Design the clockwise propeller (seen from above) for a toy quadcopter. Each craft has two, so 200,000 a year.

Datum: the end of the motor's fixed nose, on the shaft axis, z up. The shaft is 0.8 mm in diameter and ends at z 4.9. The propeller turns inside a guard ring whose bore is at least 16.2 mm in radius from z 0.6 up. A grille lies above: z 9.6 over the hub, z 7.4 over the tips. Below the tips a cable clip rises to z 1 at radius 15.

It must lift 8 g at about 34,000 rpm on 0.35 mN m, and about 14 g at 46,000 rpm. The motor's peak torque is 0.9 mN m. It will strike curtains and fingers, and owners replace it by hand.

A blade that meets a finger should bend, so the material is PP. I use three blades on a 30 mm diameter, which leaves about 1.3 mm to the ring. The blade angle falls from 31° at 4.5 mm radius to about 14° at the tip. The section has a flat underside and is 0.8 mm thick in the middle and 0.5 mm at the edges.

At 46,000 rpm a blade of about 0.037 g, centred near 8.5 mm, pulls 7.3 N on a root of some 3 mm². That is 2.4 MPa, which PP carries easily.

The peak torque needs 0.9 mN m / 0.4 mm = 2.3 N of friction on the shaft. Three flats in the bore, set for 0.72 mm, crush on the 0.8 mm shaft to give it. The bore is blind and 4.5 mm deep, so the hub seats on the shaft's end and always stops 0.4 mm above the fixed nose. The hub is cored out 4.9 mm deep, which keeps its walls near 0.8 mm and leaves about 1 mm over the core. A core only 3.4 mm deep would leave a solid crown up to 2.7 mm thick, which can sink or hide a void.

The anticlockwise twin fits the same shaft, and on the wrong motor either one pushes its corner of the craft down. Since owners replace it by hand, each blade has an A on top near the hub, 1.5 mm high and 0.1 mm proud. Without a letter nothing would tell the two apart. I ask the twin's designer for a B of the same size in the same place, because a plain mirror image would show an A too. The owner fits the letter that came off, which is also the letter on the propeller diagonally opposite.

CAD program (FreeCAD, mm):

```python
"""Propeller CW. The brief's datum, the end of the motor's fixed nose, lies at z = 16.6 here."""

import math
import FreeCAD as App
import Part
from FreeCAD import Vector

WALL = 0.8  # polypropylene pieces
GRIP = 0.08  # interference of the press fit on the diameter, taken up by flats that crush
PROP_R, HUB_R, HUB_BOTTOM, HUB_WAIST, HUB_SHOULDER, HUB_TOP, HUB_CROWN_R = 15, 2.9, 17, 18.3, 21.9, 23.1, 1.25
BLADE = [(1.8, 1.2, 1.5, 18.6, 44), (4.5, 3.0, 1.6, 18.6, 31), (7.2, 3.8, 1.6, 18.8, 24), (9.9, 3.2, 1.6, 19.1, 19), (12.6, 2.4, 1.55, 19.4, 16), (15.3, 1.6, 1.4, 19.6, 14)]
BLADE_CORNER, PROP_BORE, CROWN_HOLE_D = 0.6, 0.9, 0.7
CROWN_HOLE_DEPTH = 0.7
BLADE_EDGE, BLADE_T = 0.5, 0.8
LETTER_AT, LETTER_LIFT = (4.3, -0.8), 0.12  # middle of the letter's foot; 0.12 upward is 0.1 square to the sloping blade
MOTOR_L = 15
MOTOR_Z = 1.2
SHAFT_D = 0.8
SHAFT_OUT = 5.3
SHAFT_END = MOTOR_Z + MOTOR_L + SHAFT_OUT

Z_AXIS = Vector(0, 0, 1)


def tan(degrees):
    return math.tan(math.radians(degrees))


def prism(height, *points):
    """An upright prism on z = 0 from its (x, y) outline."""
    outline = [Vector(x, y, 0) for x, y in points]
    return Part.Face(Part.makePolygon(outline + outline[:1])).extrude(Vector(0, 0, height))


def turned(*points):
    """A ring or disc about z from its (r, z) section."""
    section = [Vector(r, 0, z) for r, z in points]
    return Part.Face(Part.makePolygon(section + section[:1])).revolve(Vector(0, 0, 0), Z_AXIS, 360)


def blade_chord(row):
    """The trailing and leading ends of a blade's flat underside, for a clockwise propeller."""
    x, lead, trail, z, pitch = row
    return Vector(x, trail, z), Vector(x, -lead, z + (lead + trail) * tan(pitch))


sections = []
for row in BLADE:
    tail, nose = blade_chord(row)
    up = Vector(0, 0, 1 / math.cos(math.radians(row[4])))
    tail_top, nose_top = tail + up * BLADE_EDGE, nose + up * BLADE_EDGE
    lower = Part.makePolygon([tail_top, tail, nose, nose_top])
    upper = Part.Arc(nose_top, (tail + nose) * 0.5 + up * BLADE_T, tail_top).toShape()
    sections.append(Part.Wire(lower.Edges + [upper]))
blade = Part.makeLoft(sections, True, False, False, 8)

# the tip, with rounded corners
plan = prism(HUB_TOP + 2, (0, -5), (PROP_R - 5, -5), (PROP_R, -1.6), (PROP_R, 1.45), (PROP_R - 5, 3), (0, 3))
corners = [e for e in plan.Edges if e.CenterOfMass.x > PROP_R - 0.01 and e.BoundBox.ZLength > 1]
blade = blade.common(plan.makeFillet(BLADE_CORNER, corners))

# an A that follows the blade's top; the anticlockwise twin needs a B
letter = prism(HUB_TOP, (0, -0.8), (1.5, -0.2), (1.5, 0.2), (0, 0.8), (0, 0.5), (0.4, 0.34), (0.4, -0.34), (0, -0.5))
letter = letter.cut(prism(HUB_TOP, (0.7, -0.22), (1.25, 0), (0.7, 0.22)))
letter = letter.translated(Vector(*LETTER_AT, 0))
letter = letter.common(blade.translated(Vector(0, 0, LETTER_LIFT)))
blade = blade.fuse(letter)

# the domed hub
crown = Vector(HUB_CROWN_R, 0, HUB_TOP)
shoulder = Vector(HUB_R - 0.05, 0, HUB_SHOULDER)
dome_r = 2
chord = shoulder - crown
sagitta = dome_r - math.sqrt(dome_r**2 - (chord.Length / 2) ** 2)
outward = Vector(-chord.z, 0, chord.x).normalize()
dome = Part.Arc(crown, (crown + shoulder) * 0.5 + outward * sagitta, shoulder).toShape()
profile = Part.makePolygon([
    shoulder,
    Vector(HUB_R, 0, HUB_WAIST),
    Vector(HUB_R - 0.15, 0, HUB_BOTTOM),
    Vector(0, 0, HUB_BOTTOM),
    Vector(0, 0, HUB_TOP),
    crown,
])
hub = Part.Face(Part.Wire(profile.Edges + [dome])).revolve(Vector(0, 0, 0), Z_AXIS, 360)

blades = [blade.rotated(Vector(0, 0, 0), Z_AXIS, angle) for angle in (0, 120, 240)]
propeller = hub.multiFuse(blades).removeSplitter()

# cored out up to the dome
propeller = propeller.cut(turned((1.1, HUB_BOTTOM), (HUB_R - WALL - 0.05, HUB_BOTTOM), (HUB_R - WALL - 0.1, HUB_SHOULDER), (1.15, HUB_SHOULDER)))

# three flats in the bore crush on the 0.8 shaft, and its floor seats on the shaft's end
corner_r = (SHAFT_D - GRIP) / 2 / math.cos(math.pi / 3)
flats = prism(SHAFT_END + 1, *[(corner_r * math.cos(math.radians(a)), corner_r * math.sin(math.radians(a))) for a in (0, 120, 240)])
bore = Part.makeCylinder(PROP_BORE / 2, SHAFT_END - HUB_BOTTOM, Vector(0, 0, HUB_BOTTOM)).common(flats)
propeller = propeller.cut(bore)

propeller = propeller.cut(Part.makeCylinder(CROWN_HOLE_D / 2, CROWN_HOLE_DEPTH, Vector(0, 0, HUB_TOP - CROWN_HOLE_DEPTH)))
propeller = propeller.cut(Part.makeCone(PROP_BORE / 2 + 0.15, 0.3, 0.5, Vector(0, 0, HUB_BOTTOM)))

result = propeller
Part.show(result)
```
